Please design the front half of the left calf's armour for a standing figure. It hides a fixed steel post, carries no load, and must not turn or slip when someone wipes it down.

The datum is the post's axis at knee height. The post is 35 mm in diameter and runs 8° outward on its way down. The rear half meets yours on the plane across the body through that axis.

Below stands the shoe, about 60 mm wide. Its top edge lies 430 mm down at 33 mm ahead of the axis, and 460 mm down at 9 mm behind it. Above, a knee cover 66 mm wide reaches down inside your piece to 59 mm below the datum, and 66 mm forward. An 11 mm stud on each of its flanks, 10 mm ahead, should stay in view. The cover leans with the post, so the outer stud's end lies 37 mm down and the inner one's 48 mm.

It must look like silver armour, slim at the ankle. Indoors, 50 a year.

Nothing loads this shell, so its shape and its grip on the post decide the design. A sculpted calf with clamps inside suits sintered nylon, painted silver; 50 a year don't carry a mould. The wall is 2.5 mm.

Two half saddles 105 mm apart grip the post. Each is 34 mm long with 6 mm of wall round the tube, and a cross rib ties it to both flanks. Beside each saddle, 24 mm out, are 2.3 mm pilots 8 mm deep for tapping screws that come from behind, so that none shows in front. The halves stop 1.4 mm apart, so the screws pull the saddles onto the tube before the edges touch.

The lower edge follows the shoe at 2 mm. The upper edge has a notch for each stud. The outer one ends 51 mm down. At that depth the inner one would hide the lowest 2 mm of its stud, so it ends 56 mm down. Both run back to the seam, because a notch only 16 mm wide would leave a prong of 1.3 mm there, which a cloth could catch and snap. A flat facet faces the knee, and panels and seam are sunk 1 mm, which leaves 1.5 mm of wall.

The model, in build123d:

```python
"""Shin front left.

It is built in its place on the figure: x runs outward, y to the back and z up, and the post's axis at knee height is at (164.5, 13, 592).
The finished half is then moved and tilted for the printer, 8 degrees about y and 35 about x, which brings that point to (54, 15, 1.2)."""

import math
from functools import cache
from build123d import *

WALL, SEAM = 2.5, 1.4
SUNK = 1
SEAM_GROOVE = 6
BOSS, SEAT, HEAD_ROOM = 9, 6, 6  # boss diameter, plastic under a screw's head, counterbore
PILOT = 2.3
CLEAR = {2: 2.4, 3: 3.4, 4: 4.5, 8: 9}
SLIP = 0.4
LEFT = 1
RIGHT = -1
FRONT = -1
PLATE_T = 12
LEG_LEAN = {LEFT: 8, RIGHT: 4}
KNEE_Z = {LEFT: 592, RIGHT: 610}
HIP_X, HIP_Z, POST_Y = 110, 980, 13
POST_D = 35
SHOE_TOP = [(-60, 153), (-20, 150), (22, 120), (90, 112)]
SHIN = [(112, 0, 30, -29, 54, 2, 2.2, 14), (170, 0, 29, -24, 50, 1.9, 2.2, 14), (220, 0, 28, -20, 52, 1.8, 2.2, 17), (270, 0, 30, -18, 58, 1.8, 2.2, 20), (320, 2, 34, -18, 69, 1.7, 2.2, 25), (370, 2, 40, -26, 78, 1.6, 2.2, 28),
        (420, 1, 46, -40, 80, 1.5, 2.2, 27), (470, -2, 48, -56, 73, 1.5, 2.2, 21), (520, -4, 47, -72, 63, 1.55, 2.2, 13), (555, -4, 46, -82, 58, 1.6, 2.2, 9), (590, -4, 45, -72, 57, 1.7, 2.2, 9)]
SHIN_TOP = [(-120, -26), (-70, -28), (10, -42), (120, -56)]  # y, height over the knee
KNEECAP_FACET, SHIN_FLANK = [(-62, -27), (-80, -58)], [(-52, -20), (-60, -64, 30), (-17, -210, 2), (-9, -20)]
KNEE_PIVOT = (3, -43)
KNEE_NOTCH_D = 16
INNER_NOTCH_DROP = 5  # the knee cover leans with the post, so its inner stud sits lower
SHIN_TILT = {LEFT: (35, 8), RIGHT: (35, -4)}
SHIN_CLAMPS = (385, 490)
LEG_CLAMP_SPREAD = 24
LEG_RIB = (8, 34)
LEG_SADDLE_WALL = 6
SOCKET_AT = (13, 59, 328)
SOCKET_WAY = (0.36, 0.48, -0.8)
SOCKET_D = 25
SOCKET_PANEL = (9, 12)
SOCKET_NUT = 29
FUSE_AT = (65, 446)
FUSE_EAR = 15
X = Vector(1, 0, 0)
Y = Vector(0, 1, 0)
SIDE_VIEW = Plane(origin=(0, 0, 0), x_dir=Y, z_dir=X)  # outlines in y and z


def at(point, axis, across=None):
    """The place at a point with its z along axis and its x along across."""
    return Plane(origin=point, z_dir=axis, x_dir=across).location


def polar(radius, degrees):
    return radius * math.cos(math.radians(degrees)), radius * math.sin(math.radians(degrees))


def rod(start, end, diameter):
    way = Vector(end) - Vector(start)
    return Solid.make_cylinder(diameter / 2, way.length, Plane(origin=start, z_dir=way))


def block(xs, ys, zs):
    return Solid.make_box(*(abs(b - a) for a, b in (xs, ys, zs)), Plane(origin=[min(span) for span in (xs, ys, zs)]))


def outline(corners):
    """A face through corners (u, v), or (u, v, r) where the corner is rounded."""
    face = Face(Wire.make_polygon([corner[:2] for corner in corners]))
    for u, v, *radius in corners:
        if radius:
            face = face.fillet_2d(radius[0], [face.vertices().sort_by_distance((u, v, 0))[0]])
    return face


def prism(view, corners, span=(-400, 400)):
    """An outline drawn in a view and run along x, y or z from span[0] to span[1]."""
    axis = Vector(*map(abs, view.z_dir))
    return Solid.extrude((view * outline(corners)).moved(Pos(axis * span[0])), axis * (span[1] - span[0]))


def cut(*tools):
    add(list(tools), mode=Mode.SUBTRACT)


def keep(tool):
    add(tool, mode=Mode.INTERSECT)


def value_at(table, u):
    """The value at u in a table of (u, value), straight between its entries and level beyond its ends."""
    u = min(max(u, table[0][0]), table[-1][0])
    (a, p), (b, q) = next(pair for pair in zip(table, table[1:]) if u <= pair[1][0])
    return p + (q - p) * (u - a) / (b - a)


def bell(*terms):
    """A smooth hill of height 1; each term is (distance, width)."""
    return math.exp(-sum((distance / width) ** 2 for distance, width in terms))


def evened(rows, count):
    """Rows at even steps, on curves that pass through the given ones and never overshoot them."""
    steps = [math.hypot(b[0] - a[0], max(abs(v - u) for u, v in zip(a[1:5], b[1:5]))) for a, b in zip(rows, rows[1:])]
    rates = [[(v - u) / h for u, v in zip(a, b)] for a, b, h in zip(rows, rows[1:], steps)]
    slopes = [rates[0], *([2 * p * q / (p + q) if p * q > 0 else 0 for p, q in zip(a, b)] for a, b in zip(rates, rates[1:])), rates[-1]]
    out = []
    for i in range(count):
        s, k = i * sum(steps) / (count - 1), 0
        while k < len(steps) - 1 and s > steps[k]:
            s, k = s - steps[k], k + 1
        t, h = s / steps[k], steps[k]
        out.append([(1 + 2 * t) * (1 - t) ** 2 * a + t * (1 - t) ** 2 * h * p + t * t * (3 - 2 * t) * b + t * t * (t - 1) * h * q for a, b, p, q in zip(rows[k], rows[k + 1], slopes[k], slopes[k + 1])])
    return out


def rings_of(rows, count, points, form=None, crowd=0.0):
    """Rings of points through rows (z, middle x, half width, front y, back y, fullness in front, fullness behind, y of the widest line).
    Fullness 2 is an ellipse, 3 is full. form moves each point; crowd gathers the points toward the front."""
    rings = []
    for z, x, half, front, back, n_front, n_back, mid in evened([(*r, (r[3] + r[4]) / 2)[:8] for r in rows], count):
        ring = []
        for k in range(points):
            turn = math.tau * k / points - math.pi
            turn -= crowd * math.sin(turn)
            across, ahead = math.sin(turn), math.cos(turn)
            depth, n = (front - mid, n_front) if ahead > 0 else (mid - back, n_back)
            reach = (abs(across) ** n + abs(ahead) ** n) ** (-1 / n)
            point = (x + half * across * reach, mid + depth * ahead * reach, z)
            ring.append(Vector(form(*point) if form else point))
        rings.append(ring)
    return rings


def sculpted(rings, wall=0.0):
    """The smooth solid through rings, or the room inside it behind a wall."""
    wires, last = [], len(rings) - 1
    for i, ring in enumerate(rings):
        below, above = rings[max(i - 1, 0)], rings[min(i + 1, last)]
        points = [p - (ring[(k + 1) % len(ring)] - ring[k - 1]).cross(above[k] - below[k]).normalized() * wall for k, p in enumerate(ring)]
        if i in (0, last):
            points = [Vector(p.X, p.Y, ring[0].Z + (-wall if i else wall)) for p in points]
        wires.append(Wire([Edge.make_spline(points, periodic=True, parameters=list(range(len(points) + 1)))]))
    return Solid.make_loft(wires)


def boss(place, low, high):
    return place * rod((0, 0, low), (0, 0, high), BOSS)


def head_hole(place, seat=SEAT):
    return place * (rod((0, 0, -1), (0, 0, seat), CLEAR[3]) + rod((0, 0, seat), (0, 0, 150), HEAD_ROOM))


def pilot_hole(place, depth=8.0, diameter=PILOT):
    return place * rod((0, 0, -depth), (0, 0, 1), diameter)


def clamp_screws(place, spread):
    """The two screws of a clamp; the clamped tube runs along the place's z and the screws come from its +y."""
    return [place * at((x, -SEAM / 2, 0), Y) for x in (-spread, spread)]


def clamp_holes(place, diameter, spread, half=12):
    screws = clamp_screws(place, spread)
    return [place * rod((0, 0, -half), (0, 0, half), diameter), *map(head_hole, screws), *map(pilot_hole, screws)]


def laid(tilts, side):
    """The long shells are drawn tilted, as they fit the printer."""
    return Rot(tilts[side][0], 0, 0) * Rot(0, tilts[side][1], 0) * Pos(-side * HIP_X, 0, -KNEE_Z[side])


def post_out(side, z):
    return HIP_X + (HIP_Z - z) * math.tan(math.radians(LEG_LEAN[side]))


def on_post(side, z, way=1):
    """A place on the post's axis; way is the side that it is drawn on."""
    return Pos(way * post_out(side, z), POST_Y, z) * Rot(0, -way * LEG_LEAN[side], 0)


def sided(side, part):
    return part if side == LEFT else part.mirror(Plane.YZ)


def leg_rings(side, rows, form=None):
    """Rows whose middle is counted outward from the post."""
    lift = KNEE_Z[side] - sum(KNEE_Z.values()) / 2

    def follow(x, y, z):
        x, y, z = form(x, y, z) if form else (x, y, z)
        return x + post_out(side, min(z, HIP_Z)) - max(z - HIP_Z, 0) / 10, y, z + lift * value_at([(200, 0), (560, 1), (640, 1), (900, 0)], z)

    return rings_of(rows, 34, 44, follow)


def shin_form(x, y, z):
    """A smooth hollow in the flank on each side of the keel, which runs down from the knee."""
    hollow = 3 * bell((y - value_at([(380, 5), (560, -28)], z), 16), (z - 490, 70))
    return x - math.copysign(hollow, x), y, z


def socket_place():
    x, y, z = SOCKET_AT
    return at((post_out(LEFT, z) + x, y, z), SOCKET_WAY)


def fuse_place():
    """The place of a fuse holder in the rear half: its foot lies on z = 0, and its y runs up the leg."""
    y, z = FUSE_AT
    return on_post(LEFT, z) * at((0, y - POST_Y, 0), -Y, X)


def fuse_screws():
    return [fuse_place() * Pos(side * FUSE_EAR, 0, 0) for side in (LEFT, RIGHT)]


def post_saddle(place):
    """A clamp on the post, tied to both flanks of the shell by a cross rib."""
    half = LEG_RIB[1] / 2
    return [place * rod((0, 0, -half), (0, 0, half), POST_D + 2 * LEG_SADDLE_WALL), place * block((-150, 150), (-LEG_RIB[0], LEG_RIB[0]), (-half, half)), *(boss(screw, -150, 150) for screw in clamp_screws(place, LEG_CLAMP_SPREAD))]


def clamped(side, form, heights):
    """A hollow leg shell with its clamps round the post; form gives the solid that lies behind a wall."""
    places = [on_post(side, z) for z in heights]
    room = form(WALL).cut(*(part for place in places for part in post_saddle(place)))
    return (form(0) - room).cut(*(hole for place in places for hole in clamp_holes(place, POST_D, LEG_CLAMP_SPREAD, LEG_RIB[1] / 2 + 1)))


def seam_groove():
    return block((0, 400), (POST_Y - SEAM_GROOVE / 2, POST_Y + SEAM_GROOVE / 2), (0, HIP_Z))


@cache
def shin(side):
    rings, knee_high, (top, tip) = leg_rings(side, SHIN, shin_form), Pos(0, 0, KNEE_Z[side]), (Vector(0, y, KNEE_Z[side] + z) for y, z in KNEECAP_FACET)
    facet = Plane(origin=top, z_dir=(tip - top).cross(X))
    with BuildPart() as shell:
        add(clamped(side, lambda wall: sculpted(rings, wall).split(facet.offset(-wall), Keep.BOTTOM), SHIN_CLAMPS))
        cut(*(panel - sculpted(rings, SUNK) for panel in (seam_groove(), knee_high * prism(SIDE_VIEW, SHIN_FLANK))))
        (y, z), r, middle = KNEE_PIVOT, KNEE_NOTCH_D / 2, post_out(side, KNEE_Z[side])
        for foot, span in ((z - r - INNER_NOTCH_DROP, (0, middle)), (z - r, (middle, 400))):  # each notch runs back to the seam, so that no thin prong is left there
            cut(knee_high * prism(SIDE_VIEW, [(y - r, foot, r), (POST_Y, foot), (POST_Y, -20), (y - r, -20)], span))
        keep(prism(SIDE_VIEW, [(-120, PLATE_T + 155), *[(y, PLATE_T + 2 + z) for y, z in SHOE_TOP], (120, PLATE_T + 114), *[(y, KNEE_Z[side] + z) for y, z in SHIN_TOP[::-1]]]))
        if side == LEFT:
            inner, outer = SOCKET_PANEL
            nut = prism(Plane.XY, [polar((SOCKET_NUT + SLIP) / math.sqrt(3), 60 * k) for k in range(6)], (-outer - 8, inner))  # in the rear half: keeps the nut of a panel socket from turning
            add([socket_place() * rod((0, 0, -outer), (0, 0, outer), SOCKET_NUT + 9), *(boss(screw, -30, 0) & sculpted(rings, WALL / 2) for screw in fuse_screws())])
            cut(*map(pilot_hole, fuse_screws()))
            cut(*(socket_place() * hole for hole in (rod((0, 0, 0), (0, 0, outer), SOCKET_D + SLIP), nut, rod((0, 0, outer), (0, 0, 60), SOCKET_D + 8))))
    return sided(side, shell.part)


shell = shin(LEFT)
side = FRONT
y = POST_Y
lay = laid(SHIN_TILT, LEFT)

with BuildPart() as half:
    add(lay * (shell & block((-400, 400), (y + side * SEAM / 2, side * 400), (-400, 1900))))

result = half.part
```
